A motor-driven gear charges the breaker's closing springs through a sprung pawl. We need the part on the cam shaft that the pawl pushes, and on which the gear runs.

Shaft: 40 mm, with a key 12 wide, 28 long and 3 mm proud; 28.7 mm of its length is free. The gear's bush is 55 mm in bore and 20 wide. Beside it, 0.3 mm off, lies the pawl, 8 mm thick; its eye comes in to 35 mm from the axis.

Seen from the gear toward the pawl, everything turns anticlockwise. With the springs latched, the pawl's nose stands 79° clockwise of the key, and the pushed face must be 5.5° ahead of it. Just past dead centre a fixed pin lifts the pawl; the motor may run on, but must find nothing more to push. In hand charging the shaft turns while the gear stands.

Torque is 190 N m at most, for 10,000 operations. 400 a year.

One part has to be both a journal for the gear and a ratchet for its pawl. The hub is 54.95 mm across and 20.6 mm long, which leaves the 20 mm bush 0.3 mm of float at each end. The rim beside it is 8 mm thick, like the pawl, and 34 mm in radius, 1 mm clear of the pawl's eye.

The rim has a single tooth. Once the pawl is lifted, a running motor finds nothing to drive for the rest of its turn. The pushed face is radial, 73.5° clockwise of the keyway. Ahead of it, in the direction of turning, the tooth slopes down to the 29.5 mm root, so in hand charging it slides under the standing pawl.

190 N m at 32.5 mm is 5.8 kN. On the face's flat, 2.9 × 8 mm, that presses with 250 MPa, so I use 16MnCr5, case-hardened; the hard skin also serves the bush. It is turned, toothed on the mill and broached, then ground in the bore and on the hub after hardening.

CAD program (OpenSCAD, mm):

```openscad
// Drive disc. The cam gear's pawl pushes its one tooth over dead centre, and is then thrown out.

$fn = 180;

RUN = 0.05;
KEY_ROOM = 3.3;
KEY_EDGE = 0.5;
CAM_SHAFT_D = 40;
CAM_KEY_W = 12;
KEY_ANGLE = 180;
CARRIER_BUSH = [60, 55, 20];
CARRIER_FLOAT = 0.3;  // the cam gear carries the pawl, and its bush runs free on the hub with so much play at each end
RATCHET_R = 34;
RATCHET_ROOT = 29.5;
RATCHET_T = 8;
PAWL_REACH = 36;
GEAR_ANGLE = 65;
PAWL = [GEAR_ANGLE, 5.5];  // where its pivot stands, and how far its nose is behind the last tooth when the springs are latched

half = CARRIER_BUSH[2] / 2 + CARRIER_FLOAT;
eps = 0.01;

function polar(radius, angle) = radius * [cos(angle), sin(angle)];

function arc(radius, start, end) =
    let (steps = ceil($fn * (end - start) / 360))
    [for (k = [0 : steps]) polar(radius, start + (end - start) * k / steps)];

// The shapes as one outline, with its inside corners rounded.
module blended(radius) {
    offset(r = -radius) offset(delta = radius) children();
}

module rounded(u0, u1, v0, v1, radius) {
    offset(r = radius) offset(delta = -radius)
        translate([u0, v0]) square([u1 - u0, v1 - v0]);
}

module keyway_section(d, width, angle) {
    rotate(angle) rounded(0, d / 2 + KEY_ROOM, -width / 2, width / 2, KEY_EDGE);
}

// Broached through a hub of that bore.
module keyway(d = CAM_SHAFT_D, width = CAM_KEY_W, angle = KEY_ANGLE) {
    linear_extrude(200, center = true) keyway_section(d, width, angle);
}

// One tooth: a radial flank, a land, and a slope back to the root.
module ratchet(pitch, land) {
    last = PAWL[0] + PAWL[1] + PAWL_REACH;
    blended(1.6)
        polygon(concat(
            arc(RATCHET_R, last, last + land),
            arc(RATCHET_ROOT, last + pitch, last + 360)
        ));
}

difference() {
    union() {
        translate([0, 0, -half - RATCHET_T])
            linear_extrude(RATCHET_T) ratchet(45, 20);
        translate([0, 0, -half - eps])
            cylinder(d = CARRIER_BUSH[1] - RUN, h = 2 * half + eps);
    }
    cylinder(d = CAM_SHAFT_D, h = 200, center = true);
    keyway();
}
```
